- Fixed foot of a swivelling bench vise. Heights count from the bench top, radii from the swivel axis.
- Above: the vise's flat round foot, 152 mm across, turns on it at height 27.
- Inside: a clamping disc, 136 mm across, pulls up with 20 kN at height 18. Its 118.6 mm spigot centres it and ends at height 25.5. Disc and screw heads fill the room down to height 1.6 and must be free to turn.
- An 8 mm upright pin, centred at radius 60, stands on the disc. It must hold the vise square and at every 45 degrees. With the vise square it lies 114 degrees clockwise from forward, seen from above.
- Bench: wood, 35 to 45 mm thick. Three M8 × 70 carriage bolts with 8 mm square necks, 22 mm of thread, 2 mm washers and 6.8 mm nuts.
- Nothing may reach more than 90 mm ahead of the axis.
- Oil and filings; 4,000 a year.

The disc pulls up straight under the vise's foot, so the lip between them is only squeezed: 20 kN over about 3,150 mm², the notches taken off, is 6 MPa. Plain cast iron takes that easily. The base is sand cast, turned on both sides and powder coated.

The lip is 9 mm thick, from height 18 to the seat at 27. Its 119 mm bore guides the spigot with 0.2 mm of play to a side, and a 140 mm recess below lets the disc turn. Eight notches, 8.4 mm wide, are milled into the lip for the pin.

The plate around the seat has three corners, one for each bolt. It is 13 mm thick. With a 45 mm top the bolt still shows 3 mm beyond its nut; with a 35 mm top the nut still finds thread. Square holes, drilled and then broached to 9 mm, keep the bolts from turning. The front edge lies 87 mm ahead of the axis.

CAD program (CadQuery, mm):

```python
"""Base. The origin lies on the swivel axis, 57 mm below the bench top; x points forward."""

import cadquery as cq

STOCK = 2
FOOT_R = 76
BENCH_Z, PLATE_Z, SEAT_Z, BASE_CORNER_R, BASE_NOSE_R = 57, 70, 84, 18, 36
BASE_SIDE = [(-124, 0), (-11, 80.5), (87, 87)]
BENCH_HOLES = [(-92, 0), (66, -70), (66, 70)]
BENCH_SQUARE = 9  # keeps the neck of a DIN 603 M8 bolt from turning
LIP_R, LIP_Z, RECESS_R = 59.5, 75, 70
GUIDE_PIN_R = 60
GUIDE_PIN_ANGLE = -114
NOTCH_W = 8.4
NOTCHES = 8


def base_casting():
    """The three-cornered plate with bowed sides and the round seat, with stock above."""
    x, y = BASE_SIDE[-1]
    plan = (
        cq.Sketch()
        .arc(*BASE_SIDE)
        .segment((x, y), (x, -y))
        .arc(*[(px, -py) for px, py in reversed(BASE_SIDE)])
        .assemble()
        .vertices(">X")
        .fillet(BASE_CORNER_R)
        .reset()
        .vertices("<X")
        .fillet(BASE_NOSE_R)
        .reset()
    )
    plate = (
        cq.Workplane("XY", origin=(0, 0, BENCH_Z))
        .placeSketch(plan)
        .extrude(PLATE_Z - BENCH_Z, taper=2)
        .faces(">Z")
        .edges()
        .fillet(1.5)
    )
    seat = cq.Solid.makeCone(
        FOOT_R + 0.6, FOOT_R, SEAT_Z + STOCK - BENCH_Z, pnt=cq.Vector(0, 0, BENCH_Z)
    )
    # the round edge where the seat meets the plate
    root = cq.selectors.BoxSelector((-1, -1, PLATE_Z - 1), (1, 1, PLATE_Z + 1))
    return plate.union(cq.Workplane(obj=seat)).edges(root).fillet(2)


base = (
    base_casting()
    .copyWorkplane(cq.Workplane("XY", origin=(0, 0, SEAT_Z)))
    .split(keepBottom=True)
)
base = base.cut(cq.Workplane("XY").circle(LIP_R).extrude(SEAT_Z))
base = base.cut(cq.Workplane("XY").circle(RECESS_R).extrude(LIP_Z))
base = base.cut(
    cq.Workplane("XY")
    .pushPoints(BENCH_HOLES)
    .rect(BENCH_SQUARE, BENCH_SQUARE)
    .extrude(PLATE_Z)
)
# the guide pin's notches
base = base.cut(
    cq.Workplane("XY")
    .polarArray(GUIDE_PIN_R - NOTCH_W / 2, GUIDE_PIN_ANGLE, 360, NOTCHES)
    .slot2D(2 * NOTCH_W, NOTCH_W)
    .extrude(SEAT_Z)
)

result = base
```
